- Inner wall of an air-filled cloth wing. It is the foremost of seven that keep the wing flat.
- Datum: where its line meets the root rib. It runs 1,759 mm to the tip rib, swept 42° from square to both ribs.
- Gap between the upper and lower skins along that line:
  - 210 mm at 59 mm from the datum
  - 286 mm at 429 mm
  - 312 mm at 798 mm
  - 291 mm at 1,168 mm
  - 235 mm at 1,537 mm
- The ribs' ring seams have 12 mm allowances inside the wing.
- Air at 400 Pa pulls the skins apart with about 65 N per metre of web. The tip rib pulls on the outer end with about 5 N.
- Air must reach the bay in front of it.
- Indoors, flame-retardant cloth; 20 a year.

65 N/m is 0.26 MPa in 0.25 mm coated polyester, so the wing's own cloth does for the web, laser-cut flat.

The edges follow the curved skins. A single folded allowance would pucker there, so each long edge has twelve separate tabs, 12 mm wide with 4 mm gaps, folded over to lie on the skin. Each tab is straight, and together they follow the curve.

Four Ø90 vents along the middle line feed the front bay. They take 360 mm out of a length of about 1,707 mm, which the low tension allows, and the web is more than twice as high as a vent wherever one sits.

The web starts 32 mm from the root rib, clear of its seam. At the outer end it stops 20 mm short, and one more tab reaches across to the tip rib to take its pull.

The model, in build123d:

```python
"""Leading web."""

import functools
from math import atan2, cos, degrees, pi, radians, sin, tan
from build123d import *

CLOTH = 0.25  # flame-retardant polyurethane-coated polyester, 125 g/m2
ALLOWANCE = 12
ROOT_Y = 1290
TIP_Y = 2595
WING = [(1060, 2000, 3430, 80), (1334, 2195, 3680, 125), (1608, 2395, 3940, 160), (1882, 2615, 4180, 170), (2156, 2865, 4395, 158), (2430, 3145, 4575, 130), (2704, 3510, 4700, 65)]
WING_TAPER, WING_FULLNESS = 0.25, 0.15
WEBS = {"Leading web": 90, "Front web": 100, "Front middle web": 100, "Middle web": 100, "Rear middle web": 100, "Rear web": 80, "Trailing web": 60}  # each with its vents' size
WEB_XS, WEB_PITCHES = (2340, 3520), (190, 165)  # the first web, and from one to the next, at root and tip
WEB_VENTS, WEB_SHORT, WEB_EASE = 4, 20, 0.05
WEB_TABS = 12
TAB_ROOT = 1.5
TAB_CLIP = 2


def polar(r, angle):
    return Vector(r * cos(radians(angle)), r * sin(radians(angle)))


def contour(start, heading, steps):
    """Tangent lines and arcs, and the point at which they end."""
    edges, at = [], Vector(start)
    for size, turn in steps:
        if turn:
            arm = polar(size, heading + (-90 if turn > 0 else 90))
            edges.append(Edge.make_three_point_arc(at, at - arm + arm.rotate(Axis.Z, turn / 2), end := at - arm + arm.rotate(Axis.Z, turn)))
        else:
            edges.append(Edge.make_line(at, end := at + polar(size, heading)))
        at, heading = end, heading + turn
    return edges, at


def aerofoil(y, front, back, half, count=24):
    """A blown-up wing section: both edges are round."""
    turns = [2 * pi * k / count + pi / 2 for k in range(count)]
    points = [Vector((front + back) / 2 + (back - front) / 2 * cos(t), y, half * sin(t) * (1 - WING_TAPER * cos(t) + WING_FULLNESS * cos(t) ** 2)) for t in turns]
    return Wire([Edge.make_spline(points, periodic=True, parameters=list(range(count + 1)))])


@functools.cache
def wing_body(wall=0):
    slant = 1.3 * wall  # the wall of a swept edge, along X
    return Solid.make_loft([aerofoil(y, front + slant, back - slant, half - wall) for y, front, back, half in WING])


def folded(plan, thickness):
    """The section of a folded strip."""
    start, heading, steps = plan
    under, a = contour(start, heading, [(size + thickness * (turn > 0), turn) for size, turn in steps])
    over, b = contour(top := Vector(start) + polar(thickness, heading + 90), heading, [(size + thickness * (turn < 0), turn) for size, turn in steps])
    return Face(Wire([*under, Edge.make_line(a, b), *over, Edge.make_line(top, start)]))


def strip(plan, plane, width, thickness):
    with BuildPart() as part:
        extrude(plane * folded(plan, thickness), amount=width / 2, both=True)
    return part.part


def web_pattern(body, plane, span, count, vents, vent_d, level=None):
    """A web's flat face, and for each tab of its allowances its place, its length and the fold that lays it on the skin. With level, its lower edge lies on a rib that far down."""
    height = lambda x, z: max(plane.to_local_coords(p).Y for p, _ in body.find_intersection_points(Axis(plane.from_local_coords((x, 0, z)), plane.y_dir)))
    xs = [span[0] + (span[1] - span[0]) * k / count for k in range(count + 1)]
    upper = [(x, height(x, 0), height(x, ALLOWANCE)) for x in xs]
    lower = [(x, level, level) for x in span] if level else upper
    tabs = []
    for side, edge in ((1, upper), (-1, lower)):
        for ends in zip(edge, edge[1:]):
            a, b = (Vector(x, side * (h - TAB_ROOT)) for x, h, _ in ends)
            out = (b - a).normalized().rotate(Axis.Z, 90 * side)
            turn = 90 - degrees(atan2(min(beyond - h for _, h, beyond in ends) * abs(out.Y), ALLOWANCE))
            plan = (0, 0), 0, [(TAB_ROOT * abs(out.Y) - 2 * CLOTH * tan(radians(turn) / 2), 0), (CLOTH, turn), (ALLOWANCE - 2 * CLOTH, 0)]
            tabs.append((Plane((a + b) / 2, x_dir=out, z_dir=(0, 0, 1)).location, (b - a).length - 2 * TAB_CLIP, plan))
    with BuildSketch() as sketch:
        Polygon(*[(x, TAB_ROOT - h) for x, h, _ in lower], *[(x, h - TAB_ROOT) for x, h, _ in upper[::-1]], align=None)
        with Locations(*[(span[0] + (span[1] - span[0]) * (k + 0.5) / vents, 0) for k in range(vents)]):
            Circle(vent_d / 2, mode=Mode.SUBTRACT)
    return sketch.face(), tabs


def web(face, tabs):
    folds = [place * strip(plan, Plane.XZ, length, CLOTH) for place, length, plan in tabs]
    with BuildPart() as part:
        extrude(face, amount=CLOTH, dir=(0, 0, 1))
        add(folds)
    return part.part


def web_plane(name):
    root, tip = (x + list(WEBS).index(name) * pitch for x, pitch in zip(WEB_XS, WEB_PITCHES))
    way = Vector(tip - root, TIP_Y - ROOT_Y)
    return Plane((root, ROOT_Y, 0), x_dir=way, z_dir=way.rotate(Axis.Z, -90)), way.length


def wing_web_pattern(name):
    """The web's face and tabs, with one more tab at its outer end that reaches the tip rib and takes its pull."""
    plane, length = web_plane(name)
    face, tabs = web_pattern(wing_body(CLOTH + WEB_EASE), plane, (WEB_SHORT + ALLOWANCE, length - WEB_SHORT), WEB_TABS, WEB_VENTS, WEBS[name])
    turn, end = plane.x_dir.get_angle(Vector(1, 0)), face.edges().sort_by(Axis.X)[-1]
    reach = WEB_SHORT - (CLOTH + WEB_EASE) / sin(radians(turn)) - 2 * CLOTH * tan(radians(turn) / 2)
    return face, [*tabs, (Pos(end.center()), end.length - 4 * ALLOWANCE, ((0, 0), 0, [(reach, 0), (CLOTH, turn), (ALLOWANCE - 2 * CLOTH, 0)]))]


result = web(*wing_web_pattern('Leading web'))
```
